This cover shuts the gear room in the side of a robot's forearm and carries one end of two gear shafts. Datum: the wrist axis, X forward, Z up, in the plane of the joint.

The room opens from X −187 to 40 and up to 40 mm above and below the axis. The aluminium face round it runs from X −205 to 55 and to Z ±53, narrowing at both ends. A gasket, 0.4 mm when squeezed, lies between.

Ball bearings sit at Z 0: 16 × 5 at X −94 and 22 × 7 at X −46.5, inner faces level with the joint. The larger one takes up to 680 N sideways. The gears have only 0.04 mm of backlash, and the cover comes off for service.

Grease must be renewable from outside. Spatter and washing, IP67. 2,000 a year.

The cover is also a bearing housing, so where it sits matters as much as how it seals. Two 4 mm dowels locate it. Their holes are 0.03 mm oversize, so it comes off, and are reamed in one set-up with the bearing seats.

It is 10 mm thick. The larger seat with its relief goes 7.7 mm deep and leaves 2.3 mm of metal outside. The seats are 0.01 mm loose, so the cover slides over the bearings by hand.

Nine M5 follow the rim. Along the sides they stand at Z ±46.3, in the middle of the 13 mm wide joint, so the gasket is pressed evenly.

Tapped M6 ports at X −178 and 33 let new grease in at one end and old grease out at the other.

A356 matches the forearm, so both grow alike when warm. The shape is shallow, with 3° of draft and no cores, which suits a steel mould at this volume.

The model, in FreeCAD:

```python
"""Gear cover. The wrist axis is at X 615 here, Y is the brief's Z, and Z points outward from the joint."""

import math
import FreeCAD as App
import Part
from FreeCAD import Vector


def polar(radius, angle, centre=(0, 0)):
    return (centre[0] + radius * math.cos(math.radians(angle)), centre[1] + radius * math.sin(math.radians(angle)))


def grid(us, vs):
    return [(u, v) for u in us for v in vs]


def heading(a, b):
    return math.degrees(math.atan2(b[1] - a[1], b[0] - a[0]))


def centres(stage):
    """A spur stage is (module, pinion, wheel)."""
    return stage[0] * (stage[1] + stage[2]) / 2


FOREARM = 615
CLEAR = {3: 3.4, 4: 4.5, 5: 5.5, 6: 6.6, 8: 9, 10: 11, 12: 13.5, 16: 18}
LEAD_IN = 0.5
REAM = (0.2, 0.7)  # the drill before a reamer is this much thinner and deeper
DOWEL_PLAY = 0.03
SLIDING = 0.01  # the outer ring of a shaft's bearing is this much loose in its seat, and goes home by hand
SECOND_STAGE = (1, 19, 76)
J5_STAGE = (1, 17, 76)
JOURNAL = 8
FIRST_BEARING, SECOND_BEARING = (JOURNAL, 16, 5), (JOURNAL, 22, 7)  # 688 and 608
# Corners (x, y, radius), anticlockwise
GEAR_SIDE = [(412, -44, 8), (463, -53, 150), (597, -53, 150), (668, -42, 16), (670, 0, 150), (668, 42, 16), (597, 53, 150), (463, 53, 150), (412, 44, 8), (410, 0, 150)]
J5_SECOND = (FOREARM - centres(J5_STAGE), 0)
J5_FIRST = (J5_SECOND[0] - centres(SECOND_STAGE), 0)
GEAR_COVER_SCREWS = [*grid((465, 530, 595), (-46.3, 46.3)), (652, -31), (652, 31), (420, 0)]
J5_PORTS = [(437, 0), (648, 0)]
GEAR_COVER = 10
GEAR_COVER_DOWELS = [(497, 46), (563, -46.3)]


def outline(corners, z, grow=0):
    """The wire of a convex polygon with corner radii, offset outward by grow."""
    arcs = []
    for k, (u, v, r) in enumerate(corners):
        way_in = heading(corners[k - 1], (u, v))
        way_out = heading((u, v), corners[(k + 1) % len(corners)])
        turn = (way_out - way_in + 180) % 360 - 180
        middle = polar(r / math.cos(math.radians(turn / 2)), way_in + turn / 2 + 90, (u, v))
        arcs.append([Vector(*polar(r + grow, way_in - 90 + turn * f, middle), z) for f in (0, 0.5, 1)])
    edges = []
    for arc, following in zip(arcs, arcs[1:] + arcs[:1]):
        edges.append(Part.Arc(*arc).toShape())
        edges.append(Part.LineSegment(arc[2], following[0]).toShape())
    return Part.Wire(edges)


def pad(corners, z, height, edge, draft):
    """A drafted boss, its far edge rounded."""
    shrink = height * math.tan(math.radians(draft))
    body = Part.makeLoft([outline(corners, z), outline(corners, z + height, -shrink)], True, True)
    return body.makeFillet(edge, [e for e in body.Edges if abs(e.CenterOfMass.z - z - height) < 1e-4])


def rods(points, d, z, height):
    return [Part.makeCylinder(d / 2, height, Vector(*p, z)) for p in points]


def spun(profile, point):
    """A body of revolution from (diameter, z) corners."""
    corners = [Vector(d / 2, 0, z) for d, z in profile]
    face = Part.Face(Part.makePolygon(corners + corners[:1]))
    return face.revolve(Vector(0, 0, 0), Vector(0, 0, 1), 360).translated(Vector(*point, 0))


def shaft_bearing(point, bearing, play):
    """A seat for a shaft's bearing, with a lead-in, relieved under the inner ring."""
    _, outer, wide = bearing
    d, depth = outer + SLIDING, wide + play
    return spun([(0, 0), (d + 2 * LEAD_IN, 0), (d, LEAD_IN), (d, depth),
                 (outer - 2, depth), (outer - 2, depth + 0.5), (0, depth + 0.5)], point)


def ream(point, d, depth):
    core, drilled = round(d - REAM[0], 1), depth + REAM[1]
    return spun([(0, 0), (d, 0), (d, depth), (core, depth), (core, drilled), (0, drilled + 0.18 * core)], point)


def gear_cover_pattern():
    return pad(GEAR_SIDE, -2, GEAR_COVER + 2, 2.5, draft=3)


cover = gear_cover_pattern()

# joint face
cover = cover.cut(Part.makeBox(300, 140, 30, Vector(390, -70, -30)))

# shaft bearings
cover = cover.cut([shaft_bearing(J5_FIRST, FIRST_BEARING, 0.2), shaft_bearing(J5_SECOND, SECOND_BEARING, 0.2)])

# screws and dowels
cover = cover.cut(rods(GEAR_COVER_SCREWS, CLEAR[5], -1, GEAR_COVER + 2))
cover = cover.cut([ream(p, 4 + DOWEL_PLAY, 5.5) for p in GEAR_COVER_DOWELS])
cover = cover.cut(rods(GEAR_COVER_SCREWS, 10, GEAR_COVER - 1.5, 2))

# ports, tapped M6 right through
cover = cover.cut(rods(J5_PORTS, 12, GEAR_COVER - 1.5, 2))
cover = cover.cut(rods(J5_PORTS, 6, -1, GEAR_COVER + 2))

result = cover
Part.show(result)
```
